A drone's 13.3 kg battery is lowered by its handle between two frame rails. A guide on each rail must steer it, carry it and hold it down. The datum is the rail's inner face, at mid-height.

- Rail: 63.5 mm high, with two M4 threads on the centre line, 13 mm to each side.
- Battery groove: 44 mm wide, its floor 25.6 mm from the rail. It closes 44 mm above the centre line, and the battery rests there.
- Hold-down: a bought M10 × 22 spring plunger, 27 mm above the centre line and square to the rail. Its round pin enters a dimple in the groove's floor.
- Load: 130 N downward on each guide in a hard landing.
- The user drops the battery in by feel, many times a day.
- Dust, spray mix, 0 to 50 °C; 1,000 a year.

Guiding, carrying and locking fit in one block that fills the battery's groove. At 1,000 a year it can be moulded, and glass-filled nylon takes the wear and a tapped thread.

The block is 44 mm wide at the rail and 25 mm deep, 0.6 mm short of the groove's floor. The 1° of draft that the mould needs also gives the battery side play. The top 8 mm slopes in at 25° on both sides, so a battery lowered off line finds its way. The top stands 44 mm above the centre line and takes the weight.

A solid block would sink and warp, so it is a shell with 2.5 mm walls, open toward the rail. Three bosses stand inside. Two hold wells that let the M4 heads clamp a 2.5 mm floor on the rail. The third, tied to the top wall by a 1.5 mm rib, is cored and then tapped M10, so the plunger can be screwed in flush with the face.

The rail ends 31.75 mm above the centre line, so the shell's back stands open for almost 10 mm above it, and spray mix runs in. A closed bottom would keep it there, against the rail. The bottom wall therefore has a notch in the middle of its edge at the rail, 6 mm wide and 3 mm deep from the rail's face. The draft slopes the hollow's floor down toward it, and the mould forms it without a slide.

CAD program (CadQuery, mm):

```python
"""Pack guide."""

import math
import cadquery as cq

CLEARANCE = {3: 3.4, 4: 4.5, 5: 5.5, 6: 6.6, 8: 8.4}


def tan(degrees):
    return math.tan(math.radians(degrees))


GUIDE_WIDTH, GUIDE_SPAN, GUIDE_CORNER, GUIDE_EDGE = 44, (-30, 44), 5, 2  # the pack sits on the tops of its two guides
GUIDE_DEPTH, GUIDE_WALL, GUIDE_SCREWS = 25, 2.5, (-13, 13)
GUIDE_LEAD = (8, 25)
GUIDE_DRAFT = 1
GUIDE_WELL, GUIDE_BOSS, BLEND = 9.4, 14.4, 1.5  # round each screw; the radius in a moulding's inside corners
GUIDE_DRAIN = (6, 3)  # notch in the bottom wall that empties the hollow: width, and depth from the rail
LOCK_Z = 27
LOCK_THREAD = (10, 22)
LOCK_RIB = 1.5  # the rib ties its boss to the wall


def guide_outline():
    """x runs along the rail, y up, z from the rail toward the pack."""
    (low, high), half, (lead, slope) = GUIDE_SPAN, GUIDE_WIDTH / 2, GUIDE_LEAD
    side = [(half, low), (half, high - lead), (half - lead * tan(slope), high)]
    points = [*side, *((-x, y) for x, y in reversed(side))]
    outline = cq.Wire.makePolygon([cq.Vector(x, y, 0) for x, y in points], close=True)
    return outline.fillet2D(GUIDE_CORNER, outline.Vertices())


def guide_room():
    """The hollow between its wall and its three bosses."""
    inner, boss = GUIDE_WIDTH / 2 - GUIDE_WALL, GUIDE_BOSS / 2
    corners = (
        cq.selectors.BoxSelector((inner - 1, -boss - 1, -1), (inner + 1, boss + 1, 1))
        + cq.selectors.BoxSelector((-inner - 1, -boss - 1, -1), (-inner + 1, boss + 1, 1))
        + cq.selectors.BoxSelector((-LOCK_RIB, LOCK_Z + 1, -1), (LOCK_RIB, GUIDE_SPAN[1], 1))
    )
    plan = (
        cq.Sketch()
        .face(guide_outline().offset2D(-GUIDE_WALL)[0])
        .push([(x + math.copysign(boss, x), 0) for x in GUIDE_SCREWS])
        .slot(GUIDE_BOSS, GUIDE_BOSS, mode="s")
        .reset()
        .push([(0, LOCK_Z)])
        .circle(boss, mode="s")
        .reset()
        .push([(0, LOCK_Z + GUIDE_SPAN[1] / 2)])
        .rect(LOCK_RIB, GUIDE_SPAN[1], mode="s")
        .reset()
        .clean()
        .vertices(corners)
        .fillet(BLEND + 0.5)
        .reset()
    )
    return (
        cq.Workplane("XY")
        .placeSketch(plan)
        .extrude(GUIDE_DEPTH - GUIDE_WALL, taper=GUIDE_DRAFT)
        .faces(">Z")
        .edges()
        .fillet(BLEND)
    )


def make_pack_guide():
    screws = [(x, 0) for x in GUIDE_SCREWS]
    wells = (
        cq.Workplane("XY", origin=(0, 0, GUIDE_WALL))
        .pushPoints(screws)
        .circle(GUIDE_WELL / 2)
        .extrude(GUIDE_DEPTH, taper=-GUIDE_DRAFT)
        .faces("<Z")
        .edges()
        .fillet(0.8)
    )
    drain = (
        cq.Workplane("XY", origin=(0, GUIDE_SPAN[0], 0))
        .rect(GUIDE_DRAIN[0], 3 * GUIDE_WALL)
        .extrude(GUIDE_DRAIN[1], taper=GUIDE_DRAFT)
    )
    return (
        cq.Workplane("XY")
        .placeSketch(cq.Sketch().face(guide_outline()))
        .extrude(GUIDE_DEPTH, taper=GUIDE_DRAFT)
        .faces(">Z")
        .edges()
        .fillet(GUIDE_EDGE)
        .cut(wells)
        .cut(guide_room())
        .cut(drain)
        .pushPoints(screws)
        .circle(CLEARANCE[4] / 2)
        .cutThruAll()
        .pushPoints([(0, LOCK_Z)])
        .circle(LOCK_THREAD[0] / 2)
        .cutThruAll()
    )


result = make_pack_guide()
```
